One design serves two places in a breaker's mechanism, 3,000 pieces a year. In both it stands out square from a 5 mm wall of S235 steel that has a reamed 10 mm hole, and its working surface must lie 5 mm from the hole's axis. In the first place, a lightly sprung lever slides over it between 27.2 and 35.2 mm from the wall's face. In the second, an arm of the main shaft, between 5.7 and 21.7 mm from the wall, strikes it when a closing overshoots. That blow isn't known yet, so say what the piece will stand. It must stay tight for 10,000 operations.

I turn a stepped pin from C45 bar and zinc-plate it. Its seat is 10.04 mm in diameter and 5 mm long, a press fit in the wall with a chamfered lead.

A plain pin pressed into only 5 mm of plate could work loose under side blows. A collar, 16 mm in diameter and 4 mm thick, bears on the wall's face and, with the fit's grip, takes the tilting load; it also sets the depth of pressing. It ends 1.7 mm short of the arm.

The working part is 10 mm in diameter and reaches 35.2 mm, to the far side of the lever, with a 1 mm chamfer. Its root has a 1 mm radius. The arm's middle is 9.7 mm beyond the collar, so at 300 MPa in bending the root stands about 3 kN there. At the lever it stands about 1 kN.

The fit gives way sooner, since the collar can only push and the seat must hold it down. The wall begins to yield round the hole at a pressure of about 136 MPa. On the 4 mm of full seat, with a friction of 0.12, that grips with about 2 kN. Acting 8 mm from the collar's rim, it holds 16 N m. The arm's middle is 13.7 mm from the wall and the lever's 31.2 mm, so count on 1.2 kN from the arm, not 3. From the lever it is 0.5 kN, still far more than a light spring asks.

The part in CadQuery (millimetres):

```python
"""Limit rod."""

import cadquery as cq

TIGHT = 0.04
PLAY = 0.2  # end play between neighbours on a pin
WALL_XS = (-182, -50, 50, 182)
WALL_T = 5
BAY_OUT = WALL_XS[3] - WALL_T / 2
PIN_D = 10
PAWL_T = 8
WHEEL_FACE_X = 152.5
PAWL_X = WHEEL_FACE_X - PLAY - PAWL_T / 2

reach, r = BAY_OUT - PAWL_X + PAWL_T / 2, PIN_D / 2

result = (
    cq.Workplane("XZ")
    .moveTo(0, -WALL_T)
    .lineTo(r - 0.4, -WALL_T)
    .lineTo(r + TIGHT / 2, 1 - WALL_T)
    .lineTo(r + TIGHT / 2, 0)
    .lineTo(8, 0)
    .lineTo(8, 3.5)
    .lineTo(7.5, 4)
    .lineTo(r + 1, 4)
    .tangentArcPoint((r, 5), relative=False)
    .lineTo(r, reach - 1)
    .lineTo(r - 1, reach)
    .lineTo(0, reach)
    .close()
    .revolve(360, (0, 0, 0), (0, 1, 0))
)
```
